In a laser welder's cabinet the main circuit breaker looks out through the hood's removable back sheet, and this bracket must hold it both with that sheet on and with it off, when the breaker is wired. Measured from the breaker's centre on the sheet's inner face, as seen from behind, the breaker's 35 mm rail, 56 long with M4 screws 47 apart, seats 55 mm inward; the sheet has four holes for M4 at 82 x 34; and the deck lies 67 mm below, with an M4 nut 43 mm to the right and 33 inward. The breaker weighs 210 g, is 36 mm wide and 81 high, takes 4 mm² wires at its top and bottom and is switched by a finger, and there is room for 58 mm to either side; we build 400 a year.

The breaker has to stay put while the back sheet is away, so the bracket needs a footing of its own on the deck. I make it in one piece from 2 mm galvanised sheet, laser-cut and folded, which needs no paint inside the cabinet.

The main shape is a top hat. Its crown carries the rail 55 mm behind the sheet, and its two feet meet the sheet. Inside it is 60 mm wide: the rail's 56 plus the two 2 mm bend radii, so the rail lies flat. It is only 48 mm high, so the 81 mm breaker stands out 16.5 mm above and below and its wire entries stay clear of the hat.

One side of the hat runs on down to the deck as a leg. Its foot turns outward, so that its screw is driven from straight above. The foot's hole is 5.5 mm for an M4 screw, which lets the bracket shift to meet the sheet's holes.

Feet and crown are tapped M4, so that no loose nut has to be held behind them.

The model, in CadQuery:

```python
"""Breaker bracket. Its leg stands on the deck, so that the breaker is wired, and its screws are reached, with the hood's back off.
The origin is at the breaker's centre on the sheet's inner face. Seen from behind, x runs to the right, y down and z inward."""

import cadquery as cq

BRACKET = 2
CLEAR = {2.5: 2.9, 3: 3.4, 4: 4.5, 5: 5.5, 6: 6.6}
DECK_Z = 570
BREAKER_AT, BREAKER_HOLES, BREAKER_DEPTH, BREAKER_RAIL_HOLES = (-128, 637), (82, 34), 55, 47
BREAKER_FOOT = (43, 33)  # its screw, beside the breaker and behind the sheet

half, deck, (x, z) = 32, BREAKER_AT[1] - DECK_Z - BRACKET, BREAKER_FOOT
t, height, foot = BRACKET, BREAKER_DEPTH + BRACKET, 17

# A top-hat section that stands on its feet
hat = (
    cq.Workplane("XZ")
    .moveTo(0, height)
    .lineTo(half - 2 * t, height)
    .tangentArcPoint((2 * t, -2 * t))
    .lineTo(half, 2 * t)
    .tangentArcPoint((t, -t))
    .lineTo(half + foot, t)
    .lineTo(half + foot, 0)
    .lineTo(half + t, 0)
    .tangentArcPoint((-2 * t, 2 * t))
    .lineTo(half - t, height - 2 * t)
    .tangentArcPoint((-t, t))
    .lineTo(0, height - t)
    .close()
    .extrude(24, both=True)
    .mirror("YZ", union=True)
)

# The leg, with its flange on the deck
leg = (
    cq.Workplane("XY", origin=(0, 0, z - 13))
    .moveTo(x + 9, deck)
    .lineTo(half + t, deck)
    .tangentArcPoint((-t, -t))
    .lineTo(half, 0)
    .lineTo(half - t, 0)
    .lineTo(half - t, deck - t)
    .tangentArcPoint((2 * t, 2 * t))
    .lineTo(x + 9, deck + t)
    .close()
    .extrude(26)
)

# Round holes through the sheet
foot_holes = (
    cq.Workplane("XY")
    .rect(*BREAKER_HOLES, forConstruction=True)
    .vertices()
    .circle(4 / 2)
    .extrude(t)
)
rail_holes = (
    cq.Workplane("XY", origin=(0, 0, BREAKER_DEPTH))
    .pushPoints([(-BREAKER_RAIL_HOLES / 2, 0), (BREAKER_RAIL_HOLES / 2, 0)])
    .circle(4 / 2)
    .extrude(t)
)
deck_hole = (
    cq.Workplane("XZ", origin=(0, deck, 0))
    .pushPoints([BREAKER_FOOT])
    .circle(CLEAR[5] / 2)
    .extrude(-t)
)

result = hat.union(leg).cut(foot_holes).cut(rail_holes).cut(deck_hole)
```
